In a dial pressure gauge a flat link passes the movement of the sensing tube to a toothed sector, and each end of the link needs a pivot: 400,000 pivots a year. The link is 0.5 mm brass with a 1.7 mm hole in a 3.2 mm eye, and must turn freely against the face of a 0.5 mm brass sheet with a 1.2 mm hole, where the pivot is fixed for good; 2.5 mm is free behind that sheet and 3 mm ahead of it. The link pulls with at most 0.4 N and swings up to 30 degrees at each pressure change, dry, at -25 to +60 °C and on vibrating pipework.

The pivot has to be fixed in one sheet and leave the other free, so it is a shouldered rivet. At 400,000 a year I cold head it in brass and stake its end after fitting.

The shoulder is 1.6 mm in diameter and 0.7 mm long. In the link's 1.7 mm hole that gives 0.1 mm of play, and over the 0.5 mm link 0.2 mm endways. The shoulder is wider than the 1.2 mm hole, so staking clamps the fixed sheet against it and never pinches the link.

The 1.1 mm neck passes through the sheet and is spread behind it to a head of 1.7 x 0.3 mm. The front head, 2.6 x 0.5 mm, overlaps the link's hole by about 0.45 mm all round and stays within the 3.2 mm eye.

Load decides nothing here: 0.4 N on the neck's 0.95 mm² is 0.4 MPa in shear.

The part in build123d (millimetres):

```python
"""Link rivet, drawn as set. As headed, its 1.1 mm neck is straight and 1.2 mm long, to fill the staked head."""

from build123d import *

LEVER_T = 0.5
RIVET_HOLE = 1.2
LINK_HOLE = 1.7
STAKE_H, STAKE_PLAY, LINK_PLAY = 0.3, 0.1, 0.1
RIVET = [(1.7, STAKE_H), (RIVET_HOLE - STAKE_PLAY, LEVER_T), (LINK_HOLE - LINK_PLAY, LEVER_T + 2 * LINK_PLAY), (2.6, 0.5)]
steps = RIVET
edge = 0.1

with BuildPart() as piece:
    with BuildSketch(Plane.XZ):
        z = 0
        for diameter, length in steps:
            with Locations((0, z)):
                Rectangle(diameter / 2, length, align=Align.MIN)
            z += length
    revolve(axis=Axis.Z)
    rims = piece.edges().filter_by(GeomType.CIRCLE).sort_by(Axis.Z)
    chamfer([rims[0], rims[-1]], edge)

result = piece.part
```
